We need the shelf that carries the battery and control gear in the front bay of a mobile robot. Datum: platform centre, x across, y forward, z from the floor. The bay's side walls face each other at x ±232, a bulkhead stands at y 70 and the front wall at y 571. Gear stands at z 180. Keep 45 mm open before the front wall, where leads rise; more run just below the shelf, where no hand reaches.

Feet are 3 mm thick with 5.5 mm holes, at (x, y):
- battery, 26 kg: ±169, 355 and 495
- charger: −149 and −39, 186 and 304
- safety relay: 31 and 83, 186 and 304
- jack driver: 148, 186 and 304
- feed block: −169 and −51, 125
- contactor: 51 and 149, 145
- tilt sensor: 0, 96 and 154

All gear together weighs 30 kg. Ten a year.

The shelf must hold 30 kg between two walls and let each unit be screwed down from above, because nobody can reach a nut underneath. I make it a flat plate of S235, laser cut, 464 mm wide so that it meets both walls and can be welded to them.

The thickness is 5 mm. That gives an M5 thread six turns, and an M5x8 screw through a 3 mm foot ends flush with the underside, clear of the leads. Strength is no issue: if the battery's 255 N hung at mid-span on a 200 mm strip, the stress would be 255 × 464 / 4 / 833 = 36 MPa.

The plate runs from the bulkhead at y 70 to y 515. This leaves 56 mm before the front wall. The battery's case overhangs the plate by 10 mm, to y 525, so the rising leads have 46 mm there, and the battery's front screws still have 17 mm of plate before them. All twenty holes are tapped, so there are no loose nuts.

The model, in CadQuery:

```python
"""Front shelf. x and y run from the platform's centre; z = 0 is the shelf's underside, 175 mm above the floor."""

import cadquery as cq


class Cased:
    def __init__(self, x, y, length, width, height, angle=0):
        self.x, self.y = x, y
        self.length, self.width, self.height = length, width, height
        self.angle = angle


NOTCH = 60  # y of the bulkhead's rear face
WALL_X = 232
WALL_T = 10
SHELF_T = 5
SHELF_END = 515
BATTERY = Cased(0, 425, 200, 320, 225, 90)
CHARGER, RELAY, JACK_DRIVER = Cased(-94, 245, 170, 100, 70), Cased(57, 245, 112, 100, 110), Cased(148, 245, 50, 100, 45)
FEED = Cased(-110, 125, 50, 100, 18, 90)
CONTACTOR = Cased(100, 145, 45, 80, 75, 90)
TILT = Cased(0, 125, 60, 40, 25)
EAR = 9  # a case's screws stand this far outside it


def spots(points, on):
    """Places at (x, y) points of a frame."""
    return [(on * cq.Location((x, y, 0))).toTuple()[0] for x, y in points]


def corners(dx, dy, x=0, y=0):
    return [(x + sx * dx / 2, y + sy * dy / 2) for sx in (1, -1) for sy in (1, -1)]


def pair(dx, dy, x=0, y=0):
    return [(x + s * dx / 2, y + s * dy / 2) for s in (1, -1)]


def ears(unit):
    return corners(unit.length - 60, unit.width + 2 * EAR) if unit.length > 100 else pair(0, unit.width + 2 * EAR)


def footing(unit):
    return cq.Location((unit.x, unit.y, 0), (0, 0, unit.angle))


units = [BATTERY, CHARGER, FEED, CONTACTOR, RELAY, JACK_DRIVER, TILT]

plate = (
    cq.Workplane("XY")
    .box(2 * WALL_X, SHELF_END - NOTCH - WALL_T, SHELF_T, centered=(True, False, False))
    .translate((0, NOTCH + WALL_T, 0))
    .faces(">Z")
    .workplane(origin=(0, 0, SHELF_T))
    .pushPoints([place for unit in units for place in spots(ears(unit), footing(unit))])
    .hole(5)
)

result = plate
```
